- Hose connection for cooling water on a small condenser; one serves as inlet, one as outlet.
- Datum: the outside of the condenser's shell, a stainless tube of 32 mm with a 1.5 mm wall. The nipple points straight out from a 6.1 mm hole in it.
- Inside, another tube lies 2 mm behind the shell's wall. Water must flow freely through that gap.
- Hose: silicone, 6 mm bore, pushed on by hand and pulled off for cleaning.
- Water at up to 1 bar; steam at 121 °C. The joint to the shell is permanent.
- 600 a year.

Anything that projects inside the shell would choke a 2 mm water gap. The nipple's spigot is therefore 1.5 mm long and ends level with the inner wall. At 6 mm across it drops into the 6.1 mm hole and holds itself square for welding.

Outside, an 8 mm collar, 3 mm high, rests on the round shell. The curve leaves up to 0.5 mm under its sides, which the TIG weld closes; the collar also keeps the heat away from the thin barb.

The hose part has a 6 mm stem with one crest of 7 mm, which stretches the hose by a sixth. From the crest it tapers back to 6 mm at the tip, so a hand can push the hose on. The whole stands 16 mm out. A 4 mm bore leaves a wall of 1 mm.

It is turned from 316 bar, the same steel as the shell.

The model, in build123d:

```python
"""Coolant nipple."""

from build123d import *

SHELL_WALL = 1.5
NIPPLE_D = 7
NIPPLE_BORE = 4
NIPPLE_HOLE = 6.1
NIPPLE_L = 16


def turned(*profile, mode=Mode.ADD):
    """Revolves corners (diameter, z) about Z into the part being built."""
    with BuildPart() as body:
        with BuildSketch(Plane.XZ):
            with BuildLine():
                Polyline(*dict.fromkeys((d / 2, z) for d, z in profile), close=True)
            make_face()
        revolve(axis=Axis.Z)
    add(body.part, mode=mode)


def barrel(d, z0, z1, low=0, high=0, mode=Mode.ADD):
    """A round step from z0 up to z1, its low and high edges chamfered; a negative chamfer flares, as at a bore's mouth."""
    turned((0, z0), (d - 2 * low, z0), (d, z0 + abs(low)), (d, z1 - abs(high)), (d - 2 * high, z1), (0, z1), mode=mode)


def barb(d, root, tip):
    """A hose nipple with one crest of diameter d."""
    crest = tip - 0.4 * (tip - root)
    turned((0, root), (d - 1, root), (d - 1, crest - 1), (d, crest - 1), (d, crest), (d - 1, tip), (0, tip))


with BuildPart() as nipple:
    barrel(NIPPLE_HOLE - 0.1, -SHELL_WALL, 0)
    barrel(NIPPLE_D + 1, 0, 3)
    barb(NIPPLE_D, 3, NIPPLE_L)
    Hole(NIPPLE_BORE / 2)

result = nipple.part
```
